This is the roof over the scoop of a ball-herding car dressed as a cow. It also holds the scoop's two side walls at their distance. Datum: the floor under the middle of the axle.

1. The side walls' inner faces are 164 mm apart and their tops 54 mm up. Each has M3 clearance holes 46 mm up, at 71, 114 and 157 mm ahead.
2. A flat snout plate, 1 mm thick, closes the front. Its outer face starts 53 mm up and 178 mm ahead and leans back at 52 degrees to the floor. Its arched top edge is 116 mm up in the middle and 70 mm up at 87 mm to each side. The roof ends against its back and stays hidden behind it.
3. Motors begin 28 mm ahead of the axle.
4. Balls 38 mm high roll below.
5. The car, 1.6 kg, bumps walls at 0.43 m/s.

One a year.

An arch gives the animal's back and is stiff in thin sheet, so 1 mm 5052 is enough. It is laser-cut flat, the skirts are bent, the arch is rolled, and then it is painted.

The arch spans 120 degrees at an outside radius of about 93 mm, with its crown 103 mm up. That keeps it behind the snout plate, whose edge is 13 mm higher in the middle. A short flat and a 3 mm bend on each side lead into upright skirts, whose outer faces are 164 mm apart and lie against the walls. The skirts reach down to 38 mm, so the screws at 46 mm hold well inside the sheet and the nuts stay above the balls.

The front edge of the arch is cut along the plate's back, so it runs from about 138 mm ahead at the crown to 174 mm at the sides. The edge looks complicated, but in the flat it is only a curve for the laser. The rear stops 36 mm ahead of the axle, 8 mm clear of the motors.

CAD program (FreeCAD, mm):

```python
"""Hood. A rolled arch whose front edge follows the back of the snout, with a skirt inside each cheek."""

import FreeCAD as App
import Part
from FreeCAD import Vector
from math import cos, radians, sin, tan

X, Y = Vector(1, 0, 0), Vector(0, 1, 0)
THIN = 1
M3_HOLE = 3.4
WHEEL_X = 97
CASE_X = 80
CHASSIS_T = 2
CHEEK_X = CASE_X + CHASSIS_T
CHEEK_FRONT = -177
HOOD_REAR, HOOD_CROWN, HOOD_SWEEP, HOOD_KNEE_R, HOOD_FLAT = -36, 103, 60, 3, 2
HOOD_SKIRT_FRONT, HOOD_SKIRT_Z = -165, 38
HOOD_SCREW_YS, HOOD_SCREW_Z = (-71, -114, -157), 46  # all ahead of the wheels
SNOUT_FOOT = Vector(0, -178, 53)
SNOUT_LEAN = 52


def polar(radius, angle):
    """Vector in the x-z plane, its angle measured from +x toward +z."""
    return Vector(radius * cos(radians(angle)), 0, radius * sin(radians(angle)))


def snout_y(z):
    """Where the back of the snout, THIN behind its face, stands at height z."""
    lean = radians(SNOUT_LEAN)
    return SNOUT_FOOT.y + (z - SNOUT_FOOT.z) / tan(lean) + THIN / sin(lean)


sweep_angle, knee = radians(HOOD_SWEEP), HOOD_KNEE_R + THIN / 2
radius = (CHEEK_X - THIN / 2 - HOOD_FLAT * cos(sweep_angle) - knee * (1 - sin(sweep_angle))) / sin(sweep_angle)
centre = Vector(0, HOOD_REAR, HOOD_CROWN - THIN / 2 - radius)
outer, inner = radius + THIN / 2, radius - THIN / 2
spring = 90 - HOOD_SWEEP

# Arch
a, b, c = [centre + polar(outer, angle) for angle in (spring, 90, 180 - spring)]
d, e, f = [centre + polar(inner, angle) for angle in (180 - spring, 90, spring)]
section = Part.Wire([
    Part.Arc(a, b, c).toShape(),
    Part.LineSegment(c, d).toShape(),
    Part.Arc(d, e, f).toShape(),
    Part.LineSegment(f, a).toShape(),
])
arch = Part.Face(section).extrude(Y * (CHEEK_FRONT - HOOD_REAR))


def front_edge(r):
    """Front curve at radius r; the sheet's edge stays square to the arch, so y depends only on the angle."""
    middle = Vector(0, snout_y(centre.z), centre.z)
    crown = Vector(0, snout_y(centre.z + outer), centre.z + r)
    ellipse = Part.Ellipse(crown, middle + X * r, middle)
    reach = radians(HOOD_SWEEP + 5)
    return Part.ArcOfEllipse(ellipse, -reach, reach).toShape()


front = Part.makeRuledSurface(front_edge(inner - THIN), front_edge(outer + THIN))
arch = arch.cut(front.extrude(Y * (CHEEK_FRONT - HOOD_REAR)))

# Skirt: a flat, the knee, then straight down
flat = polar(HOOD_FLAT, -HOOD_SWEEP)
knee_centre = centre + polar(radius - knee, spring) + flat
knee_out, knee_in = knee + THIN / 2, knee - THIN / 2
out_start = centre + polar(outer, spring)
out_bend = [knee_centre + polar(knee_out, angle) for angle in (spring, spring / 2, 0)]
out_foot = Vector(out_bend[2].x, HOOD_REAR, HOOD_SKIRT_Z)
in_start = centre + polar(inner, spring)
in_bend = [knee_centre + polar(knee_in, angle) for angle in (0, spring / 2, spring)]
in_foot = Vector(in_bend[0].x, HOOD_REAR, HOOD_SKIRT_Z)
band = Part.Wire([
    Part.LineSegment(out_start, out_bend[0]).toShape(),
    Part.Arc(*out_bend).toShape(),
    Part.LineSegment(out_bend[2], out_foot).toShape(),
    Part.LineSegment(out_foot, in_foot).toShape(),
    Part.LineSegment(in_foot, in_bend[0]).toShape(),
    Part.Arc(*in_bend).toShape(),
    Part.LineSegment(in_bend[2], in_start).toShape(),
    Part.LineSegment(in_start, out_start).toShape(),
])
skirt = Part.Face(band).extrude(Y * (HOOD_SKIRT_FRONT - HOOD_REAR))

hood = arch.multiFuse([skirt, skirt.mirror(Vector(0, 0, 0), X)]).removeSplitter()
for y in HOOD_SCREW_YS:
    hood = hood.cut(Part.makeCylinder(M3_HOLE / 2, 2 * WHEEL_X, Vector(-WHEEL_X, y, HOOD_SCREW_Z), X))

result = hood
Part.show(result)
```
